- This case holds the geared motor that feeds discs in a toy robot's head. It hangs under a flat deck.
- Datum: neck axis, x to the robot's left, y back, z from the floor. Deck underside: z 241.
- Motor: 20 mm across, 15 mm over its flats, 25 mm long, with a front boss 6.15 mm across and a rear one 2.3 mm long. It lies along y, with its front face at (25.8, 20.9) and axis at z 232. Ribs on the deck press it down. Its leads leave at the tail, downward. A right-handed worm on its shaft turns the step gear.
- Step gear on a 2 × 16 mm pin at (17.3, 27.9), underside z 230.9. The deck holds the pin's top.
- Crank gear, 33 mm across, on a like pin at (0, 36), underside z 233.9. Seen from above, it turns anticlockwise. Its drum, 30.1 mm across, stands in a 30.6 mm hole in the deck, and a crankpin 13 mm off its axis drives the disc pusher at z 243.5.
- Deck holes of 2.5 mm at (40.3, 8), (−23.5, 36) and (25, 41), for tapping screws 2.3 × 6 mm. The deck is 1 mm thick.
- The head's bowl limits the case to 57 mm radius at z 223.
- Crank torque: 35 mN m running, 140 mN m stalled.
- Needed: 100,000 a year.

Gear centres decide whether this drive runs, so the motor's seat and both pin seats belong in one piece. I make it a tub in ABS, injection moulded, open toward the deck: every rib and post then draws upward with the core.

The tub is 17.7 mm deep with 1 mm walls, and its outline follows motor and crank gear closely to stay inside the bowl. A notched rib locates the motor by its front boss and takes the worm's thrust, which pulls the motor forward as it feeds. Cheeks hold its tail sideways, and two stops behind it take the thrust if the motor is reversed.

The pins stand in undrafted 2.02 mm holes. The deck does not hold the crank's pin, so its seat is 9.4 mm deep; the step gear's is 6.4 mm. The deep seat is not enough alone. In a stall the pusher's 140 / 13 = 11 N acts 19 mm above the floor, and 209 N mm would bend the 1 mm floor round the post's 4.4 mm foot with 6 × 209 / (π × 4.4 × 1²) = 91 MPa, about twice what ABS bears. The rim of the deck's hole catches the drum first, after 0.25 mm, and keeps the floor to about 15 MPa; that hole must not be made wider.

Three ears outside the wall take tapping screws through the deck's holes, so no boss takes room from the gears. Openings in the floor let air reach the motor, and a slot under its tail passes the leads.

The part in FreeCAD (millimetres):

```python
"""Feed case."""

import math
import FreeCAD as App
import Part
from FreeCAD import Vector

WALL = 1
SLIM = 0.55  # degrees: what this case has on its walls, ribs, posts and ears
PAST = 2  # a room runs this far past the parting
LEAD = 0.3  # lead-in at the mouth of a bore
PILOT_D = 1.8
BOSS_D = 4.4
MODULE, PINION_TEETH, WHEEL_TEETH, BIG_TEETH = 0.5, 12, 24, 64
PINION_SHIFT = 0.3
WHEEL_FACE = 2.2
STEP = 3
WORM_D = 5
WORM_AT = 7
WORM_CENTRES = (WORM_D + MODULE * WHEEL_TEETH) / 2
BIG_CENTRES = MODULE * ((PINION_TEETH + BIG_TEETH) / 2 + PINION_SHIFT) - 0.05  # the big gears' own bearings open it again
PIN_D = 2
MOTOR_D = 20
MOTOR_LENGTH = 25
MOTOR_TAIL = 2.3
NOSE_D = 6.15
NOSE_SEAT, TAIL_STOP = NOSE_D + 0.05, MOTOR_LENGTH + MOTOR_TAIL + 0.1


def polar(centre, radius, angle):
    return centre[0] + radius * math.cos(math.radians(angle)), centre[1] + radius * math.sin(math.radians(angle))


def both(half):
    """A symmetric outline from its right half."""
    return [*half, *[(-p[0], *p[1:]) for p in reversed(half) if p[0]]]


def rect(u0, u1, v0, v1, r=0):
    return [(u0, v0, r), (u1, v0, r), (u1, v1, r), (u0, v1, r)]


def inward(points):
    """The inward normal of each edge of a counterclockwise polygon."""
    return [Vector(a[1] - b[1], b[0] - a[0], 0).normalize() for a, b in zip(points, [*points[1:], points[0]])]


def inset(points, by):
    """The polygon (u, v, corner radius) with its edges moved in."""
    normals, moved = inward(points), []
    for k, p in enumerate(points):
        a, b = normals[k - 1], normals[k]
        shift = (a + b) * (by / (1 + a.dot(b)))
        following = points[(k + 1) % len(points)]
        convex = Vector(following[0] - p[0], following[1] - p[1], 0).dot(a) > 0
        radius = max(p[2] - by * (1 if convex else -1), 0.3) if len(p) > 2 and p[2] else 0
        moved.append((p[0] + shift.x, p[1] + shift.y, radius))
    return moved


def outline(points, height=0):
    """A closed wire of lines and corner arcs, at a height."""
    spots = [Vector(p[0], p[1], height) for p in points]
    ways = [((spots[k - 1] - s).normalize(), (spots[(k + 1) % len(spots)] - s).normalize()) for k, s in enumerate(spots)]
    halves = [a.getAngle(b) / 2 for a, b in ways]
    legs = [p[2] / math.tan(h) if len(p) > 2 else 0 for p, h in zip(points, halves)]
    room = [0.96 * (spots[k] - spots[k - 1]).Length / max(legs[k] + legs[k - 1], 1e-9) for k in range(len(spots))]
    legs = [leg * min(1, room[k], room[(k + 1) % len(spots)]) for k, leg in enumerate(legs)]
    edges = []
    for k, (s, (a, b), leg, half) in enumerate(zip(spots, ways, legs, halves)):
        edges.append(Part.LineSegment(spots[k - 1] + ways[k - 1][1] * legs[k - 1], s + a * leg).toShape())
        if leg:
            crown = s + (a + b).normalize() * (leg * (1 - math.sin(half)) / math.cos(half))
            edges.append(Part.Arc(s + a * leg, crown, s + b * leg).toShape())
    return Part.Wire(edges)


def pad(points, start, end, draft=SLIM, wall=0):
    """The outline drawn from start down to end, narrowing by the draft. With wall: the room inside it."""
    slope = math.tan(math.radians(draft))
    heights = (start + PAST, end + wall) if wall else (start, end)
    wires = [outline(inset(points, wall + slope * (start - h)), h) for h in heights]
    return Part.makeLoft(wires, True, True)


def peg(at, d, start, end, draft=SLIM):
    """A round post, d across at start and narrowing down toward its end (widening with a negative draft)."""
    length = start - end
    return Part.makeCone(d / 2 - length * math.tan(math.radians(draft)), d / 2, length, Vector(at[0], at[1], end))


def bar(points, start, end):
    return Part.Face(outline(points, start)).extrude(Vector(0, 0, end - start))


def cored(at, mouth, end, mouth_d, end_d):
    """A hole going down, with a lead-in at its mouth."""
    length = mouth - end
    profile = [(0, -0.2), (mouth_d / 2 + LEAD + 0.2, -0.2), (mouth_d / 2, LEAD), (end_d / 2, length), (0, length)]
    points = [Vector(at[0] + r, at[1], mouth - h) for r, h in profile]
    face = Part.Face(Part.makePolygon([*points, points[0]]))
    return face.revolve(Vector(at[0], at[1], 0), Vector(0, 0, 1), 360)


def taper(length, draft=SLIM):
    """How much a diameter changes over that length."""
    return 2 * abs(length) * math.tan(math.radians(draft))


def pin_hole(at, d, mouth, end):
    """It has no draft, so that a pin stands or runs true in it."""
    return cored(at, mouth, end, d, d)


def pilot(at, mouth, end, d=PILOT_D):
    return cored(at, mouth, end, d + 0.04, d + 0.04 - taper(mouth - end))


def stroke(line, width):
    """The outline of a straight line of that width."""
    (ax, ay), (bx, by) = line
    m = Vector(ay - by, bx - ax, 0).normalize() * (width / 2)
    return [(ax - m.x, ay - m.y), (bx - m.x, by - m.y), (bx + m.x, by + m.y), (ax + m.x, ay + m.y)]


def rib(line, tip, root, width=1.0):
    """A rib along the line, that wide at its tip and drafted toward its root."""
    return pad(stroke(line, width), tip, root, -SLIM)


def ear(at, toward, start, end):
    """A round boss on the outside of a case, tied to it by a web."""
    # the seam of the boss lies inside the web
    angle = math.degrees(math.atan2(toward[1] - at[1], toward[0] - at[0]))
    boss = peg(at, BOSS_D + 0.4, start, end).rotated(Vector(at[0], at[1], 0), Vector(0, 0, 1), angle)
    return [boss, pad(stroke([at, toward], 3.4), start, end)]


PIN_SEAT = PIN_D + 0.02


def cradle(face, axis_z, floor, gear_side):
    """Ribs on the floor of a case that locate a motor lying along y: a saddle for its nose, cheeks at its tail, and stops beside the end of its shaft."""
    x, y = face
    saddle = rib([(x - gear_side * 11, y + 0.7), (x + gear_side * 4.7, y + 0.7)], axis_z + 2, floor)
    notch = both([(NOSE_SEAT / 2, -NOSE_SEAT / 2, 3), (NOSE_SEAT / 2, 1), (NOSE_SEAT / 2 + 0.6, 2.2)])
    notch = bar(notch, -y, -y - 2).rotated(Vector(0, 0, 0), Vector(1, 0, 0), 90).translated(Vector(x, 0, axis_z))
    cheeks = [rib([(x + way * (MOTOR_D / 2 + 0.57), y - 24), (x + way * (MOTOR_D / 2 + 0.57), y - 19)], axis_z + 2, floor) for way in (1, -1)]
    stops = [rib([(x + way * 3, y - TAIL_STOP - 0.05), (x + way * 3, y - TAIL_STOP - 2.2)], axis_z + 2, floor) for way in (1, -1)]
    return [saddle.cut(notch), *cheeks, *stops]


DECK_Z = 242
FEED_AT = (0, 36)
FEED_MOTOR_Z = 232
FEED_FLOOR = 223.3
_FEED_GEAR = polar(FEED_AT, BIG_CENTRES, -25)
FEED_MOTOR = (_FEED_GEAR[0] + WORM_CENTRES, _FEED_GEAR[1] - WORM_AT)
FEED_GEAR_Z = FEED_MOTOR_Z + STEP - WHEEL_FACE / 2
FEED_OUTLINE = [(14.6, -9.4, 2), (37.3, -9.4, 2), (37.3, 34, 4), (21, 38, 3), (14, 54.3, 14), (-18.4, 54.3, 17), (-18.4, 17.7, 17), (14.6, 17.7, 2)]
FEED_EARS = [((40.3, 8), (36.8, 8)), ((-23.5, 36), (-18, 36)), ((25, 41), (22, 37))]
UNDER_DECK = DECK_Z - WALL
FEED_PIN_Z = FEED_FLOOR + 1.1


def feed_case_body():
    body = pad(FEED_OUTLINE, UNDER_DECK, FEED_FLOOR)
    for at, toward in FEED_EARS:
        body = body.fuse(ear(at, toward, UNDER_DECK, UNDER_DECK - 6.5)).removeSplitter()
    return body


def feed_case_room():
    floor, (x, y) = FEED_FLOOR + 0.5, FEED_MOTOR
    room = pad(FEED_OUTLINE, UNDER_DECK, FEED_FLOOR, SLIM, WALL)
    for spot, top in zip((_FEED_GEAR, FEED_AT), (FEED_MOTOR_Z - WHEEL_FACE / 2 - 0.1, FEED_GEAR_Z - 0.1)):
        room = room.cut(peg(spot, 4.2, top, floor, -SLIM))
        room = room.fuse(pin_hole(spot, PIN_SEAT, top, FEED_PIN_Z)).removeSplitter()
    room = room.cut(cradle(FEED_MOTOR, FEED_MOTOR_Z, floor, -1))
    windows = (rect(x - 5, x + 5, y - 19, y - 5, 3), rect(-14, -6, 28, 44, 3.8), rect(6, 13, 33, 45, 3.3))
    room = room.fuse([bar(window, FEED_FLOOR - 1, FEED_FLOOR + 2) for window in windows])  # air for the motor
    room = room.fuse([pilot(at, UNDER_DECK, UNDER_DECK - 7) for at, _ in FEED_EARS] + [bar(rect(x - 9, x + 9, y - 27, y - 24.6), FEED_FLOOR - 1, FEED_FLOOR + 2)])
    return room.removeSplitter()


body = feed_case_body()
room = feed_case_room()

result = body.cut(room).removeSplitter()
Part.show(result)
```
